- Forearm of a hand-posed desk figure, between a ball socket at the elbow and a hand at the wrist.
- Datum: elbow ball centre. The wrist ball centre is at x 8.6, y 40.3 mm, in the same plane.
- Both balls are 10.2 mm and snap between sprung jaws that press on their two sides.
- The arm leaves the elbow along +x, within 10 degrees, and reaches the wrist along +y.
- The hand swings round the wrist ball: its jaws sweep a radius of 11.9 mm and leave a slot 5.6 mm wide for the arm.
- Pupils clip on toy parts by two 4.8 mm pin holes, 8 mm apart.
- A child may push the wrist sideways with 5 N while the elbow is against its stop.
- 5,000 a year.

The hand's slot settles the neck: at 4.4 mm it has 0.6 mm to spare on each side. The beam starts 12.3 mm from the wrist ball, just outside the sweep of the jaws.

Under the 5 N push the weakest place is the web above the elbow, about 2.4 mm wide and 5.4 thick. Even without help from the rod beside it, it sees 5 × 36 / 5.2 ≈ 35 MPa. ABS would have little left at that, so I use polycarbonate.

The mould parts at mid thickness, with every pin hole in the line of draw. The beam is 7.6 mm thick round the two holes. Each ball has a 2.4 mm core hole from one face, which evens out the wall, with an eased rim. The gate is in the knob at the point of the elbow, where no jaw rubs.

The part in CadQuery (millimetres):

```python
"""Bent arm."""

import math
import cadquery as cq

DRAFT, FIT_DRAFT = 1, 0.6
GRID = 8
HOLE_D = 4.8
COUNTERBORE_D = 6.2
COUNTERBORE_L = 0.8
BEAM_T = 7.6
BALL_D = 10.2
LEAD_IN = 0.5
NECK_D = 4.4
BALL_CORE_D, BALL_CORE_TOP, BALL_CORE_MOUTH = 2.4, 1.2, 3.4  # balls are cored from behind for an even wall; the rim is eased
WRIST = (8.6, 40.3)
BENT_HOLES = [(WRIST[0], WRIST[1] - 2 * GRID), (WRIST[0], WRIST[1] - 3 * GRID)]
BENT_BEAM = [(4.9, 12.8), (8.7, 11.6), (12.3, 14.3), (12.3, 27), (11.2, 28), (4.9, 28)]
BENT_WEB = [(8.2, 12.4), (11.8, 7.4), (12.9, 3.9), (13.2, -0.4), (13.8, -1.4), (14.8, -1.2), (15.2, 4), (15, 7.8), (12, 14.6)]
BENT_WEB_T = 5.4
BENT_ELBOW, BENT_SLEEVE = (18.6, 3), (13.6, 2.2)
BENT_ROD_D = 3.2
BENT_KNOB_D, BENT_KNOB_T = 3.4, 4
BENT_KNOBS = [BENT_ELBOW, (15.3, 24.6), (-1.3, 29.6), (2.4, 21.9)]
BENT_GUSSETS = [[(11.6, 22.4), (15.6, 23.2), (16, 25.8), (11.4, 28)], [(2.4, 20.7), (5.4, 20.7), (5.4, 24.4), (2.6, 23.2)]]
BENT_GUSSET_T = 3
BENT_PISTON_D = (2.8, 1.8)
BENT_STRUTS = [((-1.3, 29.6), (5.6, 25.6), 2.8), ((-1.3, 29.6), (2.4, 21.9), 1.6)]


def slab(thick, sketch):
    """A plate that is drafted both ways from the parting plane."""
    half = sketch.extrude(thick / 2, taper=DRAFT)
    return half.union(half.mirror("XY"))


def plate(thick, points):
    return slab(thick, cq.Workplane("XY").polyline(points).close())


def rod(start, end, d):
    way = cq.Vector(end) - cq.Vector(start)
    return cq.Workplane(cq.Plane(origin=start, normal=way)).circle(d / 2).extrude(way.Length)


def piston(start, end, barrel_d, rod_d):
    way = cq.Vector(end) - cq.Vector(start)
    barrel_end = cq.Vector(start) + way * (1 / 2 + 1 / 20)
    return rod(start, end, rod_d).union(rod(start, barrel_end, barrel_d))


def ball_core(at):
    bottom = (*at, -BALL_D / 2)
    rim = cq.Solid.makeCone(BALL_CORE_MOUTH / 2 + 1, BALL_CORE_D / 2 - 0.1, LEAD_IN, cq.Vector(bottom))
    return (
        cq.Workplane("XY", origin=bottom)
        .circle(BALL_CORE_D / 2)
        .extrude(BALL_D / 2 + BALL_CORE_TOP, taper=DRAFT)
        .union(rim)
    )


def ball(at, root, neck=NECK_D):
    """A ball on its neck, which starts at root."""
    sphere = cq.Workplane("XY", origin=(*at, 0)).sphere(BALL_D / 2)
    return rod(root, at, neck).union(sphere).cut(ball_core(at))


def pin_hole(length, draft=FIT_DRAFT):
    """The room of a counterbored pin hole along Z."""
    shoulder = length / 2 - COUNTERBORE_L
    top = length / 2 + COUNTERBORE_L
    flare = shoulder * math.tan(math.radians(draft))
    half = (
        cq.Workplane("XZ")
        .polyline([
            (0, 0),
            (HOLE_D / 2, 0),
            (HOLE_D / 2 + flare, shoulder),
            (COUNTERBORE_D / 2, shoulder),
            (COUNTERBORE_D / 2, top),
            (0, top),
        ])
        .close()
        .revolve(360, (0, 0), (0, 1))
    )
    return half.union(half.mirror("XY"))


arm = (
    ball((0, 0), BENT_SLEEVE)
    .union(ball(WRIST, (WRIST[0], BENT_BEAM[-1][1] - 0.5)))
    .union(rod(BENT_SLEEVE, BENT_ELBOW, BENT_ROD_D))
    .union(plate(BENT_WEB_T, BENT_WEB))
    .union(piston(BENT_KNOBS[1], BENT_ELBOW, *BENT_PISTON_D))
)
for strut in BENT_STRUTS:
    arm = arm.union(rod(*strut))
for gusset in BENT_GUSSETS:
    arm = arm.union(plate(BENT_GUSSET_T, gusset))
for knob in BENT_KNOBS:
    arm = arm.union(slab(BENT_KNOB_T, cq.Workplane("XY").moveTo(*knob).circle(BENT_KNOB_D / 2)))
arm = arm.union(plate(BEAM_T, BENT_BEAM))
for x, y in BENT_HOLES:
    arm = arm.cut(pin_hole(BEAM_T).translate((x, y, 0)))

result = arm
```
